- Shear blade for steel plate 3 to 16 mm thick, up to 450 MPa. Two in line form the lower edge, and two more the upper one, raked up to 3°.
- The line must cut 2500 mm. The mild steel steps are 80 mm high; the lower is 25 mm deep, and the upper 24, so that its blades stand 1 mm proud. The shorter is 2600 mm long.
- Bolts: M16 with 90° countersunk heads of 33.6 mm, seven to a blade. Their axes lie 40 mm from the edge, the first 50 mm from the blades' joint, then every 195 mm. No head may stand out.
- M24 screws press on the lower blades' backs at mid-height to straighten the edge.
- Load: 825 kN along the 80 mm height, on the 16 / tan 3° = 305 mm being cut.
- The upper blade's path leans 1.5°, so square edges have relief. Every long edge should be usable.
- One fitter changes them by hand. 240 a year.

Four usable edges call for a plain rectangular bar that fits its step whichever way it is turned. The section is 80 × 25 mm, and the seven holes lie on the centre line, countersunk from both faces.

Each countersink is 35.6 mm wide, which sinks the head 1 mm. It is 9 mm deep, so two of them leave 7 mm of straight hole. In a bar under 18 mm thick they would meet. The thickness also spreads the force on the mild steel step: 825,000 / (305 × 24) = 113 MPa on the upper one, if only the length being cut bears.

D2 at 58 HRC resists the wear, but it is too brittle for the thickest plate: handbooks keep it for thinner sheet and ask for a shock-resisting steel above about 13 mm, where a D2 edge chips. Before the blade is made, its steel must change to S7 at 54 to 56 HRC, which wears sooner. The blade is milled and drilled soft, hardened, then ground on its four long faces and both ends, so that it seats flat and the two halves meet closely.

At 1270 mm each half weighs about 19 kg, which one fitter can turn. A full-length blade would weigh 38.

The part in build123d (millimetres):

```python
"""Shear blade, lower and upper alike. Four cutting edges; countersunk from both sides, so that it can be turned.

The origin is the middle of a broad face.
"""

from build123d import *

RIGHT = (1, 0, 0)
REAR = (0, 1, 0)
DOWN = (0, 0, -1)
BLADE_L, BLADE_H, BLADE_T = 1270, 80, 25
BLADE_BOLTS, BLADE_PITCH, BOLT_SUNK = 7, 195, 1
BOLT_HEAD = 33.6


def aim(at, way, across=None):
    """The place at a point whose z runs along way."""
    return Plane(at, across or (REAR if way[0] else RIGHT), way).location


def span(ends):
    return ends[1] - ends[0]


def middle(ends):
    return (ends[0] + ends[1]) / 2


def block(xs, ys, zs, mode=Mode.ADD):
    """A box; each size is (from, to), or a width about zero."""
    ends = [sorted(size) if isinstance(size, tuple) else (-size / 2, size / 2) for size in (xs, ys, zs)]
    with Locations(tuple(map(middle, ends))):
        Box(*map(span, ends), mode=mode)


with BuildPart() as blade:
    block(BLADE_L, BLADE_H, (-BLADE_T, 0))
    with Locations(Plane.XY, aim((0, 0, -BLADE_T), DOWN)):
        with GridLocations(BLADE_PITCH, 0, BLADE_BOLTS, 1):
            CounterSinkHole(17.5 / 2, BOLT_HEAD / 2 + BOLT_SUNK, BLADE_T, 90)

result = blade.part
```
